- Closes a service window in the side of a robot grinding tool, and comes off for maintenance.
- It lies in a recess 100 mm wide, 99 high and 8 deep. Datum: the recess's lower rear corner; x forward, z up.
- Recess corners: 7 mm radius at both rear corners, 10 mm at the upper front. The lower front is open.
- Window: x 8 to 70, z 16 to 68.
- Fixing points: the M8 thread in an axle's end at (90, 88), and M3 threads at (12, 10) and (52, 10).
- A motor plug swings past, 5.5 mm above the recess floor, over the cover's middle.
- Sparks and abrasive dust strike it; it carries no load.
- Quantity: 50 a year.

Only 5.5 mm separates the recess floor from the moving plug, so the cover has to be thin and flat. A 1 mm sheet leaves 4.5 mm. Stainless 304 stands up to sparks and dust at that thickness, and at 50 a year a laser cuts it without tooling. It is polished and needs no bend.

The outline is 99 x 98 mm and follows the recess with 0.5 mm of play. Three corners have the recess's own radii of 7, 7 and 10 mm; the free lower front corner has 2 mm. The sheet overlaps the window by at least 7 mm on every side.

A 9 mm hole takes the axle's screw, and two 3.4 mm holes take the M3 screws. All three clamp little more than the sheet itself and keep little preload, so they need low-strength thread locker, which still lets the cover come off.

The part in build123d (millimetres):

```python
"""Side cover. The recess's lower rear corner lies at (-126, -126, 0); x points forward, y up and z out of the recess."""

from build123d import *

CLEAR = {3: 3.4, 4: 4.5, 6: 6.6, 8: 9}
LEAD = 0.5
WALL_FRONT = -25
UPPER_PIVOT = (-36, -38)
RECESS_REAR = -126
RECESS_TOP = -27
RECESS_BOTTOM = -126
COVER_T = 1
COVER_SCREWS = [(-114, -116), (-74, -116)]
COVER_OUTLINE = [(RECESS_REAR + LEAD, RECESS_TOP - LEAD, 7), (RECESS_REAR + LEAD, RECESS_BOTTOM + LEAD, 7),
                 (WALL_FRONT - 1 - LEAD, RECESS_BOTTOM + LEAD, 2), (WALL_FRONT - 1 - LEAD, RECESS_TOP - LEAD, 10)]


def sketch(outline, plane=Plane.XY):
    """The outline on that plane, with its corners rounded."""
    points = [corner[:2] for corner in outline]
    clockwise = sum(a[0] * b[1] - b[0] * a[1] for a, b in zip(points, points[1:] + points[:1])) < 0
    with BuildSketch(plane) as face:
        Polygon(*(points[::-1] if clockwise else points), align=None)
        for u, v, *radius in outline:
            if radius and radius[0]:
                fillet(face.vertices().sort_by_distance((u, v, 0))[0], radius[0])
    return face.sketch


with BuildPart() as cover:
    extrude(sketch(COVER_OUTLINE), COVER_T)
    with Locations(UPPER_PIVOT):
        Hole(CLEAR[8] / 2)
    with Locations(*COVER_SCREWS):
        Hole(CLEAR[3] / 2)

result = cover.part
```
